- Carries current from a solar cell's front contact down to the circuit board beside it.
- Datum: the cell's edge is y = 0 and the board's surface is z = 0. The contact is a bare strip 1 mm wide along the edge, on the cell's side, 0.2 mm above the board.
- The board's solder land may reach out to y = 4.
- Several tabs sit side by side at 10.2 mm pitch; each may be up to 9 mm wide and stand up to 2 mm above the board.
- Current: 0.5 A in the worst case, where one tab serves a cell alone.
- The skin swings between -40 and +80 °C about 15 times a day. Cell and board then move about 0.04 mm against each other.
- One cracked joint must not cut the cell off.
- 86 a year.

A flat strip would have only about 1.6 mm of free length between its joints. Stretching that by 0.04 mm is 2.5 percent on each cycle, and it would soon crack. So the tab arches between cell and board and takes the movement in bending.

The foil is copper, 0.025 mm thick, which keeps the loop soft. Three bends of R0.25 form it, and after rounding it stands about 0.9 mm above the board.

The tab is 6.5 mm wide and split into four fingers of 1.18 mm. The slits run through the whole loop, so each finger has its own joint on the contact and can fail alone. The fingers lap the contact by 0.9 mm of its 1 mm. On the board each finger is soldered by itself too, over 1.4 mm.

A common foot would be a single joint. Where one tab serves a cell alone, a crack through it would cut the cell off. So the slits run on to y = 3 and leave only a 0.4 mm tie across the end, which holds the fingers together and stays unsoldered. The board's designer is asked for a separate solder land under each finger, as wide as the finger and from y = 1.6 to y = 3, with solder resist between the lands and under the tie.

The fingers' section is 4 x 1.18 x 0.025 = 0.12 mm², so 0.5 A is about 4 A/mm².

Laser cutting makes the narrow slits without a die. Bending follows, then 3 µm of silver for soldering.

The part in OpenSCAD (millimetres):

```openscad
// Single tab. The cell's edge is y = 0. Each finger is soldered by itself, to the cell's front contact and to the board.

$fn = 96;

CELL_BAR = [1, 0.2];  // the cover glass leaves the front contact bare along the cropped edge: its width and height
TAB = [6.5, 3.4];
TAB_LAP = 0.9;
TAB_FOIL = 0.025;
// the tie stays unsoldered, so each finger has its own joint on the board
TAB_FINGERS = 4;
TAB_SLIT = 0.6;
TAB_TIE = 0.4;
// beyond the cell's edge each tab arches down to the board, and so takes up their movement with heat
LOOP_FROM = 0.25;
LOOP_ANGLE = 60;
LOOP_PEAK = 1.1;
LOOP_R = 0.25;

// A tie that ends at y = end, and four fingers that reach from it to y = start.
module tab_plan(start, end) {
    finger = (TAB[0] + TAB_SLIT) / TAB_FINGERS;
    translate([-TAB[0] / 2, end - TAB_TIE])
        square([TAB[0], TAB_TIE]);
    for (i = [0 : TAB_FINGERS - 1])
        translate([-TAB[0] / 2 + i * finger, start])
            square([finger - TAB_SLIT, end - start]);
}

LOOP_RUNS = [for (height = [LOOP_PEAK - CELL_BAR[1], LOOP_PEAK]) height / tan(LOOP_ANGLE)];
margin = 1;  // the foil runs past both ends, where the plan trims it
TAB_UNDERSIDE = [
    [-TAB_LAP - margin, CELL_BAR[1]],
    [LOOP_FROM, CELL_BAR[1]],
    [LOOP_FROM + LOOP_RUNS[0], LOOP_PEAK],
    [LOOP_FROM + LOOP_RUNS[0] + LOOP_RUNS[1], 0],
    [TAB[1] + margin, 0]
];

// The space under the foil, with its bends rounded: LOOP_R is the inner radius of each bend.
module below() {
    offset(r = -(LOOP_R + TAB_FOIL)) offset(delta = LOOP_R + TAB_FOIL)
        offset(r = LOOP_R) offset(delta = -LOOP_R)
            polygon(concat(TAB_UNDERSIDE, [
                [TAB[1] + margin, -2 * LOOP_PEAK],
                [-TAB_LAP - margin, -2 * LOOP_PEAK]
            ]));
}

module side() {
    difference() {
        offset(delta = TAB_FOIL) below();
        below();
    }
}

intersection() {
    rotate([90, 0, 90])
        linear_extrude(height = 2 * TAB[0], center = true)
            side();
    linear_extrude(height = 2 * LOOP_PEAK, center = true)
        tab_plan(-TAB_LAP, TAB[1]);
}
```
